Design the nut that turns a motor's rotation into the stroke of a capacitor's moving electrode. Zero is the top face of the hollow stem that it drives, with the stem at its lowest.

The stem is tapped M10 × 1, 16 mm deep, and can't turn. A stainless M6 × 0.75 screw hangs from above and turns in place. Its tip is 8.25 mm below zero; its collar, 13 mm across, is 19.75 mm above. The stroke must be 17.25 mm. It ends at the collar on top, and below on the end of a bronze guide, level with zero, which is a ring from 15.6 to 17.9 mm diameter. All this happens in a 19 mm bore.

The pull is 98 N at the bottom and 157 N at the top, always downwards. Hands may force 1.5 N·m into either stop. Greased, up to 125 °C, renewable at a service. 3,000 a year.

Wear against a stainless screw, under a load that never lets go, suggests aluminium bronze with grease. The nut is turned from bar.

An 18.5 mm flange does three jobs: it seats on the stem, lands on the guide's ring at the bottom and meets the collar at the top. It is 2.5 mm thick, because 19.75 less the 17.25 stroke leaves that. Two flats, 16 mm apart, take a spanner. The nut is tightened to 3 N·m with thread locker, twice what a hand puts into the stops.

The body reaches 14 mm into the stem, with a relief 2 mm wide and 8.6 mm across behind the flange, so that the thread ends cleanly and the flange seats flat. The M6 thread runs through all 16.5 mm. At the bottom of the stroke 10.75 mm of it is engaged, about 14 turns of 7 mm² each, so 98 N presses with about 1 MPa.

The part in CadQuery (millimetres):

```python
"""Drive nut."""

import cadquery as cq

SCREW_D = 6
NUT_D, NUT_PITCH, NUT_L = 10, 1, 14  # ISO M10 x 1
NUT_FLANGE_D, NUT_FLANGE_T, NUT_FLATS = 18.5, 2.5, 16


def rod(d, z0, z1):
    """A cylinder on the Z axis."""
    return cq.Workplane("XY", origin=(0, 0, z0)).circle(d / 2).extrude(z1 - z0)


def relief(d, pitch):
    """Diameter and width of the groove in which an outside thread ends."""
    return d - 1.4 * pitch, 2 * pitch


def lead_in(pitch):
    """The chamfer with which an outside thread starts."""
    return 0.7 * pitch


neck_d, neck_w = relief(NUT_D, NUT_PITCH)
flange = rod(NUT_FLANGE_D, 0, NUT_FLANGE_T).intersect(
    cq.Workplane("XY").rect(NUT_FLANGE_D, NUT_FLATS).extrude(NUT_FLANGE_T)
)
thread = rod(NUT_D, -NUT_L, -neck_w).faces("<Z").edges().chamfer(lead_in(NUT_PITCH))

result = (
    flange
    .union(rod(neck_d, -neck_w, 0))
    .union(thread)
    .cut(rod(SCREW_D, -NUT_L, NUT_FLANGE_T))
)
```
